- Side wall, left and right, of a lift-off hood over a warm bowl (60 °C). A PP top plate is welded on at z 1,284.
- Datum: x from the centre, y from the cabinet's front, z from the floor.
- Inside: a faceplate 351 wide, leaning back 10°, its front at y 113.5, z 1,110. It moves on rubber: keep 1.5 clear at the sides. The hood stands 5 proud of it, and the opened door rests on the left wall's front edge.
- Outside: steel frame at x ±187.5, y 162 to 632.
- Below: a deck, top at z 903, ends at y 161.5. Behind it are ledges with inner faces at x ±187, z 865 to 903, and lips under them that reach in to x ±172.5.
- M5 screws come through the ledges at y 260 and 534, z 884.
- Rear cover at y 632.
- 400 a year.

Faceplate and ledges leave the wall exactly the space from x 177 to 187, so it is 10 mm thick. It is PP, to be welded to the top plate, and routed from sheet.

The front edge leans back 10° with the faceplate, 67 mm over a height of 381 mm. That keeps the 5 mm lip even from bottom to top.

The lower edge has a step. In front it sits on the deck. From y 168 to 631 a tongue reaches 38 mm lower, between the ledges, and stands on their lips. The hood therefore carries itself while its screws are out. It has 0.5 mm to the frame on each side and 1 mm to the rear cover. At the full 10 mm the tongue would have none to the ledges, and the hood could jam between them instead of dropping in. So 0.5 mm is routed off both faces of the tongue, which leaves it 9 mm thick, with 0.5 mm to the ledge on each side. The thinning runs up to z 904, 1 mm above the ledges: the screws draw the tongue out against them, and the full thickness has to pass over their tops.

Both screw holes are tapped M5 right through; the tongue's 9 mm gives eleven turns, enough for plastic. A plain 6 mm hole sits just above deck level. Since every hole goes through and both faces are thinned alike, the same piece fits left and right.

The part in CadQuery (millimetres):

```python
"""Shroud side.

x runs to the rear and y up, from the front corner on the deck (y 71.9, z 903 in the cabinet); z runs to the right, through the thickness.
"""

import math
import cadquery as cq

FRAME_Z = 1284
POST_Y0, POST_Y1 = 162, 632
THIN = 6
DECK_Z = 903
LEDGE_H = 38
ROUTER_R = 3.5  # inside corners of routed plates
SHROUD_T = 10
SHROUD_LIP = 5
TONGUE_PLAY, TONGUE_RELIEF = 0.5, 1  # off each face, to drop between the ledges; so far above their tops
SHROUD_SCREW_YS = (260, 534)
SHROUD_HOLE = (347, 909, 6)  # y, z, diameter
AXIS_Y, AXIS_Z, TILT = 113.5, 1110, 10


def cos(angle):
    return math.cos(math.radians(angle))


def tan(angle):
    return math.tan(math.radians(angle))


def shroud_front(z):
    return AXIS_Y - SHROUD_LIP / cos(TILT) + (z - AXIS_Z) * tan(TILT)


front = shroud_front(DECK_Z)
step, rear, high = POST_Y0 + THIN - front, POST_Y1 - 1 - front, FRAME_Z - DECK_Z

# what is routed off one face of the tongue
thinning = cq.Workplane("XY", origin=(step - ROUTER_R, -LEDGE_H, 0)).box(
    rear - step + ROUTER_R, LEDGE_H + TONGUE_RELIEF, TONGUE_PLAY, centered=(False, False, False)
)

result = (
    cq.Workplane("XY")
    .polyline([(0, 0), (step, 0), (step, -LEDGE_H), (rear, -LEDGE_H), (rear, high), (high * tan(TILT), high)])
    .close()
    .extrude(SHROUD_T)
    .edges("|Z")
    .edges(cq.selectors.NearestToPointSelector((step, 0, SHROUD_T / 2)))
    .fillet(ROUTER_R)
    .cut(thinning)
    .cut(thinning.translate((0, 0, SHROUD_T - TONGUE_PLAY)))
    .faces(">Z")
    .workplane(origin=(0, 0, 0))
    .pushPoints([(y - front, -LEDGE_H / 2) for y in SHROUD_SCREW_YS])
    .hole(5)
    .faces(">Z")
    .workplane(origin=(0, 0, 0))
    .pushPoints([(SHROUD_HOLE[0] - front, SHROUD_HOLE[1] - DECK_Z)])
    .hole(SHROUD_HOLE[2])
)
```
